This part holds a thermal flow sensor down in the top of a gas flow controller's block and keeps its chip in line with the flow. Measured from the sensor's axis on the block's top face, the sensor's flange is 15.8 mm across and flush with that face; an 11 mm boss with five solder pins on top stands 3 mm above it, with a flat parallel to the flow 4.5 mm from the axis; two M3 threads lie 12 mm upstream and downstream; and the case's floor leaves a window of 35 x 20 mm with 3 mm corners, its long side along the flow. Gas at 5 bar, proof-tested at 10 bar, acts on a 12 mm O-ring recess under the flange, while the part itself sits in air inside the electronics case at -10 to 60 °C, in 3,000 units a year.

A flat plate can both press the flange down and stop the sensor turning. It is laser-cut from 2 mm 304 sheet, which needs no bending and no coating.

The opening is D-shaped like the boss, with 0.2 mm of play all round. With the boss centred, the flat lets it turn by about 4° at most. Round the opening, the plate overlaps the flange by at least 2.2 mm.

At 10 bar the gas lifts the sensor with 1 MPa x 113 mm² = 113 N, or 57 N for each of the two M3 screws, besides the O-ring's squeeze. Their 3.4 mm holes have 2.8 mm of metal outside them.

The outline of 33 x 18 mm with 2 mm corners leaves 1 mm to the window all round. At 2 mm thick, the plate stays 1 mm below the top of the boss and so clear of the solder pins.

CAD program (CadQuery, mm):

```python
"""Sensor clamp."""

import cadquery as cq

CLEAR = {3: 3.4, 4: 4.5, 5: 5.5}
SENSOR_BOSS_D = 11
SENSOR_FLAT = 4.5
CLAMP_L, CLAMP_W, CLAMP_T, CLAMP_PLAY = 33, 18, 2, 0.2
CLAMP_SCREWS = [(-12, 0), (12, 0)]


def sensor_key(play, height):
    """Round with a flat, which lines the chip up with the flow."""
    flat = (
        cq.Workplane("XY")
        .box(2 * SENSOR_BOSS_D, SENSOR_BOSS_D, height, centered=(True, False, False))
        .translate((0, SENSOR_FLAT + play, 0))
    )
    return cq.Workplane("XY").circle(SENSOR_BOSS_D / 2 + play).extrude(height).cut(flat)


result = (
    cq.Workplane("XY")
    .box(CLAMP_L, CLAMP_W, CLAMP_T, centered=(True, True, False))
    .edges("|Z")
    .fillet(2)
    .cut(sensor_key(CLAMP_PLAY, CLAMP_T))
    .cut(cq.Workplane("XY").pushPoints(CLAMP_SCREWS).circle(CLEAR[3] / 2).extrude(CLAMP_T))
)
```
